Design the pivot on which a spraying drone's arm folds down for transport.

- It passes a fork 26 mm wide over its outer faces, with two ears 4 mm thick, and a 16 mm tongue between them. All holes are 6 mm.
- The arm swings through up to 118° by hand, a few times a day.
- In flight a collar locks the joint. If it is left loose, the tongue pulls on the pivot with 1.2 kN.
- The collar turns around the joint with its edge 9 mm from the pivot's axis; nothing may reach it.
- The pivot must not wander out, and must come out with hand keys from the sides.
- Wet, with fertiliser and pesticide about.
- 800 a year.

Turned from 42CrMo4 bar bought already hardened and tempered, the pin needs no heat treatment afterwards. Nickel plating keeps off the wet.

The shank is 5.94 mm, which turns freely in 6 mm holes. A 9 mm head, 2 mm thick, stops one side and stays 4.5 mm clear of the collar. The far end has an M4 thread, 8 mm deep, for a screw whose head holds the other side. The shank is 25.8 mm long, 0.2 mm less than the fork, so the screw pulls up on the fork and not on the pin's end.

The thread weakens one shear plane to a ring of 15 mm². Half of 1.2 kN gives 40 MPa there, little for this steel.

A 3 mm hexagon in the head, 2.5 mm deep, lets a key hold the pin while the screw is tightened.

CAD program (OpenSCAD, mm):

```openscad
// Hinge pin. From under its head down; a screw in its far end draws it up to the fork.

$fn = 96;

PIN_D = 6;
LUG_W = 26;

PITCH = 0.7;  // M4
PIN_HEAD_D = 9;
PIN_HEAD_T = 2;
PIN_PLAY = 0.06;
PIN_THREAD = 8;
PIN_KEY = 3;
PIN_KEY_DEPTH = 2.5;
PIN_PILOT = 3.1;
PIN_PILOT_DEPTH = 3.5;

shank = (PIN_D - PIN_PLAY) / 2;
head = PIN_HEAD_D / 2;
eps = 0.01;

// Cutter for a blind hole that runs down from the origin; it may end in the drill's point.
module bore(d, depth, point = false) {
    tip = point ? d / 2 / tan(59) : 0;
    translate([0, 0, -depth])
        cylinder(d = d, h = depth + eps);
    if (point)
        rotate_extrude()
            polygon([[0, eps], [d / 2, eps], [d / 2, -depth], [0, -depth - tip]]);
}

// Cutter for a blind thread, with its core hole three pitches deeper.
module tapped(d, depth) {
    bore(d, depth);
    bore(d - PITCH, depth + 3 * PITCH, point = true);
}

difference() {
    rotate_extrude()
        polygon([
            [0, PIN_HEAD_T],
            [head - 0.5, PIN_HEAD_T],
            [head, PIN_HEAD_T - 0.5],
            [head, 0],
            [shank, 0],
            [shank, 0.5 - LUG_W],
            [shank - 0.3, 0.2 - LUG_W],
            [0, 0.2 - LUG_W]
        ]);

    translate([0, 0, 0.2 - LUG_W])
        rotate([180, 0, 0])
            tapped(4, PIN_THREAD);

    translate([0, 0, PIN_HEAD_T])
        bore(PIN_PILOT, PIN_PILOT_DEPTH, point = true);

    // a key holds it while the screw is tightened
    translate([0, 0, PIN_HEAD_T - PIN_KEY_DEPTH])
        cylinder(r = PIN_KEY / 2 / cos(30), h = PIN_KEY_DEPTH + eps, $fn = 6);
}
```
